A 3.8 kg robot drives into furniture at 0.3 m/s and must feel it, from ahead or from a flank. This part is the moving front wall. Datum: drum centre, x left, y forward, z down, mm.

- Covers the front half, radius 173.5, z = 19 to 66. Its ends lie on slanted lines through (±160, −3) that run back 0.35 for each mm outward, and so reach the outer face near (±173, −8); the body's rear wall starts over 4 behind them.
- Moves back 3; each end can also swing 2 sideways.
- The body's ledge lies at z = 21.3 to 23.2, with a guide slot 3.3 wide on the centre line, from y = 160 forward.
- A notch in the ledge at each end, y = 0.2 to 8.6, takes the bumper's stops; its inner flank passes (±163.2, 5.9) and leans 2 inward for each 3 back. Further notches let the other bosses and the ribs through.
- Springs press at (±30, 162), z = 26.6; switch levers wait at (±75, 145.6), z about 29, and stay free by 0.9 at rest.
- A retaining strip goes on from below at z = 66, with six ST2.2 screws on radius 169 at 2, 37, 69, 111, 143 and 178° from +x.
- Infrared sensors look out ahead (x = −24 to 24) and to the right (y = 83 to 97), both at z = 28 to 41.
- Lowered into place from above. Annual need: 60,000.

Impact energy is small, ½ × 3.8 × 0.3² = 0.17 J, but it comes thousands of times, so I choose PC-ABS with a 2.8 mm wall. The mould opens along z, with one slide for each sensor window.

A 2 mm roof lip lies 0.3 mm over the body's ledge. From it hangs a 3 mm tongue on the centre line, which slides and turns in the guide slot. A push on a flank thus swings that end and presses that side's switch.

The ribs for springs and levers have faces 6.4 mm wide, so they still meet when the bumper has swung 2 mm. A ramp under each face leads the spring or lever into place as the bumper is lowered.

The six strip bosses taper from 5.3 to 4.4 mm. The two at the ends carry noses that centre the bumper and stop its travel.

The part in CadQuery (millimetres):

```python
"""Bumper."""

import math
import cadquery as cq

DRAFT = 0.6
WALL = 2.5
RIB = 2.0
THIN = 1.5
PLAY = 0.3
SMALL_PILOT = 1.75
BODY_R = 173.5
TOP_Z = 19
RIM_Z = 65
EDGE_R = 2
CEILING = 23.2
BUMPER_END = (160, -3)
BUMPER_SLANT = 0.35
BUMPER_Z = 66
BUMPER_WALL = 2.8
BUMPER_NOSE = 2.5
RIB_FACE = 6.4
GUIDE_Y, GUIDE_W = 165, 3  # the tongue in front that it slides and turns on
STRIP_R = 163.8
STRIP_SCREW_R = 169
STRIP_ANGLES = (2, 37, 69, 111, 143, 178)
STRIP_BOSS_D = (5.3, 4.4)  # at root and tip
SPRING_RIB, SWITCH_RIB = (30, 162), (75, 146.5)  # tips of the ribs inside the bumper
BUMP_SWITCH_Z = 26
WINDOW_Z, FRONT_WINDOW, SIDE_WINDOW = (28, 41), (-24, 24), (83, 97)
SLOPE = math.tan(math.radians(DRAFT))


def polar(r, angle):
    return r * math.cos(math.radians(angle)), r * math.sin(math.radians(angle))


def both(*spots):
    """The spots on the left, then on the right."""
    return [(side * x, y) for side in (1, -1) for x, y in spots]


def tongue(at, length, width, z1, angle=0):
    """A slot that rises from within the top to z1 and narrows by the draft."""
    height = z1 - TOP_Z - 1
    less = 2 * SLOPE * height
    return (
        cq.Workplane("XY", origin=(at[0], at[1], TOP_Z + 1))
        .slot2D(length, width, angle)
        .workplane(offset=height)
        .slot2D(length - less, width - less, angle)
        .loft(ruled=True)
    )


def window(span, grow):
    """The outline of a window, with rounded corners."""
    return (
        cq.Sketch()
        .rect(span[1] - span[0] + 2 * grow, WINDOW_Z[1] - WINDOW_Z[0] + 2 * grow)
        .vertices()
        .fillet(3 + grow)
    )


STRIP_SCREWS = [polar(STRIP_SCREW_R, a) for a in STRIP_ANGLES]


def side_r(z):
    return BODY_R - (RIM_Z - z) * SLOPE


BUMPER_PARTING = [(side_r(z) - inset, z) for inset, z in ((0.1, BUMPER_Z), (BUMPER_WALL + 0.1, TOP_Z + RIB + 0.1))]

lip = STRIP_R - 0.5
bumper = (
    cq.Workplane("XZ")
    .polyline([
        (lip, TOP_Z),
        (side_r(TOP_Z), TOP_Z),
        (side_r(BUMPER_Z), BUMPER_Z),
        (side_r(BUMPER_Z) - BUMPER_WALL, BUMPER_Z),
        (side_r(TOP_Z + RIB) - BUMPER_WALL, TOP_Z + RIB),
        (lip, TOP_Z + RIB),
    ])
    .close()
    .revolve(360, (0, 0, 0), (0, 1, 0))
    .faces("<Z")
    .edges(cq.selectors.RadiusNthSelector(-1))
    .fillet(EDGE_R)
    .rotate((0, 0, 0), (0, 0, 1), -90)
)

# all behind the slanted gap at the bumper's ends, with draft toward the top
end_x, end_y = BUMPER_END
gap_height = BUMPER_Z - TOP_Z + 2
behind = (
    cq.Workplane("XY", origin=(0, 0, TOP_Z - 1))
    .polyline([
        (end_x - 10, end_y + 10 * BUMPER_SLANT),
        (-end_x + 10, end_y + 10 * BUMPER_SLANT),
        (-end_x - 40, end_y - 40 * BUMPER_SLANT),
        (-end_x - 40, -200),
        (end_x + 40, -200),
        (end_x + 40, end_y - 40 * BUMPER_SLANT),
    ])
    .close()
    .offset2D(gap_height * SLOPE - PLAY, "intersection")
    .extrude(gap_height, taper=DRAFT)
)

# inside the parting, each end has a bevel with draft toward the rim
run = cq.Vector(1, -BUMPER_SLANT, 0).normalized()
out = cq.Vector(run.y, -run.x, 0)
ridge = []
for r, z in BUMPER_PARTING:
    start = cq.Vector(end_x, end_y, 0) + out * (PLAY - (BUMPER_Z + 1 - z) * SLOPE)
    reach = math.sqrt(r ** 2 - start.cross(run).Length ** 2) - start.dot(run)
    ridge.append(start + run * reach + cq.Vector(0, 0, z))
up = ridge[1] - ridge[0]
foot = ridge[0] + up * (1 / up.z)
across = run * up.dot(run) + out * (2 * SLOPE * up.z)
triangle = cq.Wire.makePolygon(
    [foot - across * 0.3, foot + across * 1.3, foot + across * 1.3 + out * 4], close=True
)
bevel = cq.Workplane(obj=cq.Solid.extrudeLinear(triangle, [], ridge[1] - foot))
bumper = bumper.cut(behind).cut(bevel).cut(bevel.mirror("YZ"))

# bosses for the strip, and ribs for the springs and switches
inside = tongue((0, (GUIDE_Y + BODY_R) / 2), BODY_R - GUIDE_Y + GUIDE_W, GUIDE_W, CEILING + 1, 90)

boss_height = BUMPER_Z - TOP_Z - 1
boss = cq.Workplane(
    obj=cq.Solid.makeCone(
        STRIP_BOSS_D[0] / 2, STRIP_BOSS_D[1] / 2, boss_height, cq.Vector(STRIP_SCREW_R, 0, TOP_Z + 1)
    )
).union(
    cq.Workplane("XY", origin=(STRIP_SCREW_R + 2, 0, TOP_Z + 1))
    .rect(4, 2.6)
    .extrude(boss_height, taper=DRAFT)
)
for angle in STRIP_ANGLES:
    inside = inside.union(boss.rotate((0, 0, 0), (0, 0, 1), angle))

for x, y in both(SPRING_RIB, SWITCH_RIB):
    rib = (
        cq.Workplane("XY", origin=(x, y + (THIN - 0.05) / 2, TOP_Z + 1))
        .rect(RIB_FACE, THIN + 0.05)
        .extrude(BUMP_SWITCH_Z + 4 - TOP_Z, taper=DRAFT)
    )
    # a ramp leads the spring or the lever onto the face as the bumper is lowered
    profile = (
        cq.Workplane("YZ", origin=(x, 0, 0))
        .polyline([
            (y + 1, TOP_Z),
            (y + 1, BUMP_SWITCH_Z + 4),
            (y + 0.2, BUMP_SWITCH_Z + 4),
            (y + 0.2, BUMP_SWITCH_Z + 5),
            (y + 6, BUMP_SWITCH_Z + 18),
            (y + 16, BUMP_SWITCH_Z + 18),
            (y + 16, TOP_Z),
        ])
        .close()
        .extrude(WALL, both=True)
    )
    ramp = (
        cq.Workplane("XY", origin=(x, y + 7, TOP_Z + 1))
        .rect(WALL, 16)
        .extrude(BUMP_SWITCH_Z + 16 - TOP_Z, taper=DRAFT)
        .intersect(profile)
    )
    inside = inside.union(rib).union(ramp)

nose_w = STRIP_BOSS_D[0] + 0.02
for x, y in both(STRIP_SCREWS[0]):
    inside = inside.union(
        tongue((x - math.copysign(BUMPER_NOSE / 2, x), y), BUMPER_NOSE + nose_w, nose_w, CEILING + 2)
    )

# all that lies within the side wall
drum = cq.Workplane(obj=cq.Solid.makeCone(side_r(0) - 1, side_r(90) - 1, 90)).rotate((0, 0, 0), (0, 0, 1), -100)
bumper = bumper.union(inside.intersect(drum))

# drafted holes for thread-forming screws
pilot = cq.Solid.makeCone(SMALL_PILOT / 2 - 12 * SLOPE, SMALL_PILOT / 2, 12, cq.Vector(0, 0, BUMPER_Z - 12))
for x, y in STRIP_SCREWS:
    bumper = bumper.cut(cq.Workplane(obj=pilot.moved(cq.Location(cq.Vector(x, y, 0)))))

window_mid = sum(WINDOW_Z) / 2
front_window = (
    cq.Workplane("XZ", origin=(sum(FRONT_WINDOW) / 2, BODY_R + 12, window_mid))
    .placeSketch(window(FRONT_WINDOW, 0.2))
    .extrude(20, taper=DRAFT)
)
side_window = (
    cq.Workplane("YZ", origin=(-BODY_R - 12, sum(SIDE_WINDOW) / 2, window_mid))
    .placeSketch(window(SIDE_WINDOW, 0.4))
    .extrude(BODY_R + 12 - 138, taper=DRAFT)
)

result = bumper.cut(front_window).cut(side_window)
```
